Eight equal pins hold the lift linkage of a driverless pallet truck, which makes 1,600 a year. Four sit in links: two 12.7 mm lugs, 25 mm apart, with the link's eye between them. The other four carry wheel arms from one side only: 25.4 mm of fork steel, a gap of 4.3 mm, then a 19 mm eye. All holes and lined bushes are 20 mm. The arm pins are the worst loaded, with about 15 kN each, while the eye swings through 60° at every lift. Packing rings of about 2 mm fill the room at the end of each stack. Pins go in from one side and must come out again in a workshop.

The wheel arm decides the pin. Its eye's middle is 4.3 + 9.5 = 13.8 mm from the supporting steel, so 15 kN bends the pin by 15,000 × 13.8 / 785 = 264 MPa. Plain structural steel would have little left for bumps; heat-treated 42CrMo4 has. The shank is hardened and ground because the lined bushes run on it, and at 19.96 mm it slides into a 20 mm hole.

It is turned from bar with a 26 mm head, 4 mm thick, so it can only go in as far as it should. A circlip in a 19 mm groove holds the other end, and the pin comes out without damage.

The groove starts 52.8 mm from the head: the longer stack of 50.4 mm, a 2 mm ring and 0.4 mm of play. One length thus serves both places.

CAD program (CadQuery, mm):

```python
"""Link pin."""

import cadquery as cq

LUG = 12.7
SIDE_PLAY, SHIM_RING = 2.5, 2  # the welded faces beside each eye are not machined; DIN 988 shim rings, picked at assembly from 0.5 to 4.5 a side, centre the linkage and fill the room behind each circlip
LINK_BUSH = 20
LINK_GAP = LINK_BUSH + 2 * SIDE_PLAY
LINK_GRIP = LINK_GAP + 2 * LUG
PIN_PLAY, PIN_HEAD, PIN_COLLAR, PIN_END_PLAY = 0.04, 4, 3, 0.4
CIRCLIP = {8: (0.8, 7.6, 0.9, 1.5, 3.2), 16: (1, 15.2, 1.1, 2.2, 3.7), 20: (1.2, 19, 1.3, 2.6, 4), 25: (1.2, 23.9, 1.3, 3, 4.4), 35: (1.5, 33, 1.6, 3.9, 5.6)}  # DIN 471: thickness, groove, slot, back, lug


def round_body(*corners):
    """A turned body from its half section (radius, height)."""
    return cq.Workplane("XZ").polyline(corners).close().revolve(360, (0, 0, 0), (0, 1, 0))


def headed_pin_section(d, grip):
    """The head bears at z = 0; the groove takes a DIN 471 circlip."""
    r, head, (_, groove, slot, *_) = (d - PIN_PLAY) / 2, d / 2 + PIN_COLLAR, CIRCLIP[d]
    clip = -grip - PIN_END_PLAY
    end = clip - slot - 3
    return [(0, end), (r - 1, end), (r, end + 1), (r, clip - slot), (groove / 2, clip - slot), (groove / 2, clip), (r, clip), (r, 0), (head, 0), (head, PIN_HEAD - 1), (head - 1, PIN_HEAD), (0, PIN_HEAD)]


result = round_body(*headed_pin_section(20, LINK_GRIP + SHIM_RING))
```
